The rear of a robot's base is closed by a steel connector plate, in a room with oily coolant mist. This part seals the joint to IP54.

- Connector plate: 302 × 158 mm, corners of 24 mm radius, flat. Its centre is the datum.
- Eight M5 screws at (±90, ±72) and (±144, ±30) pull the plate against a milled face on the casting.
- The casting's opening is about 127 mm high, and 271 mm wide at the bottom, narrowing to 262 at the top.
- The parts on the plate's back reach 131 mm to either side, 48 mm up and 58 mm down. They must pass through when the plate comes off for a new battery.
- 1,000 a year.

Oil rules out natural rubber, so this is NBR sheet, cut in one stroke on a steel-rule die. The outline follows the connector plate, so no edge sticks out to be caught.

The window is the real choice. At 270 × 126 mm it clears the parts on the plate by 4 mm at the sides and 5 mm below, and nearly matches the casting's opening. That leaves a band 16 mm wide all round.

Each 5.5 mm screw hole lies in that band with 6.25 mm of rubber on the inner side and 4.25 mm on the outer, so the seal runs unbroken inside the screws. The window's corners have 12 mm radius.

The sheet is 1.5 mm thick and is squeezed to about 1.25 mm. That 17% takes up small unevenness between the screws.

CAD program (build123d, mm):

```python
"""Plate gasket."""

from build123d import *

def corners(*points):
    return [(sx * x, sy * y) for x, y in points for sx in (1, -1) for sy in (1, -1)]


CLEAR = {3: 3.4, 4: 4.5, 5: 5.5, 6: 6.6, 8: 9, 10: 11, 12: 13.5, 16: 17.5, 20: 22}
PANEL_W = 302
PANEL_H = 158
PANEL_CORNER = 24
PANEL_POINTS = corners((90, 72), (144, 30))
GASKET_T = 1.5
GASKET_WINDOW = (270, 126)

with BuildPart() as gasket:
    with BuildSketch():
        RectangleRounded(PANEL_W, PANEL_H, PANEL_CORNER)
        RectangleRounded(*GASKET_WINDOW, PANEL_CORNER / 2, mode=Mode.SUBTRACT)
        with Locations(*PANEL_POINTS):
            Circle(CLEAR[5] / 2, mode=Mode.SUBTRACT)
    extrude(amount=GASKET_T)

result = gasket.part
```
